Where the 6 mm piston rod leaves a small air cylinder it needs a guide, and the same part is to be the piston's upper stop.

Datum is the inner face of the cylinder's front cap. Going up from it, the cap has a 9 mm H7 seat, 6.1 mm deep, with a 0.3 mm chamfer at its mouth; the far end holds a rod seal 2.5 mm high. The ground rod is 5.95 mm. The stop face must lie 1 mm below the datum, in a space 12.6 mm across through which the air has to pass. A polyurethane ring 10.6 mm across strikes it on each stroke, at up to 1.1 kN. Two separate guides take the side loads. The rod is greased for life. Make 500 a year.

Phosphor bronze runs well on a greased steel rod and stands the blows, so guide and stop can be one turned piece.

The shank is 3.4 mm long, which with the 2.5 mm seal leaves 0.2 mm in the 6.1 mm seat, so the bush never squeezes the seal. At 9.04 mm h7 in a 9 mm H7 seat it is always 0.01 to 0.04 mm tight. Pressing closes the bore a little, so it is reamed to 6.02 mm beforehand.

The flange is 1 mm thick and 11.4 mm across: wider than the ring that strikes it, yet with 0.6 mm all round for the air. It bears on the cap outside the seat's chamfer, from 9.6 to 11.4 mm: 1100 N / 30 mm² = 37 MPa. The blow therefore goes straight into the cap and not into the press fit. Bore, seat and shoulder are cut in one chucking, so they run true.

The part in build123d (millimetres):

```python
"""Rod bush."""

from build123d import *

EDGE = 0.3  # broken edges and mouths
PRESS = 0.04
STOP_D, STOP_H = 11.4, 1  # the rod bush's flange is the upper stop
ROD_D = 6
ROD_BUSH_D = 9
ROD_BUSH_GRIP = 3.4
ROD_BUSH_BORE = ROD_D + 0.02  # it closes to size as it is pressed in


def rims(part, radius, z):
    """The circular edges of that radius at that height."""
    return [e for e in part.edges().filter_by(GeomType.CIRCLE) if abs(e.radius - radius) < 0.001 and abs(e.center().Z - z) < 0.001]


UP = (Align.CENTER, Align.CENTER, Align.MIN)
DOWN = (Align.CENTER, Align.CENTER, Align.MAX)

with BuildPart() as bush:
    Cylinder((ROD_BUSH_D + PRESS) / 2, ROD_BUSH_GRIP, align=UP)
    Cylinder(STOP_D / 2, STOP_H, align=DOWN)
    Hole(ROD_BUSH_BORE / 2)
    chamfer(bush.edges().group_by(Axis.Z)[-1] + rims(bush, ROD_BUSH_BORE / 2, -STOP_H), EDGE)

result = bush.part
```
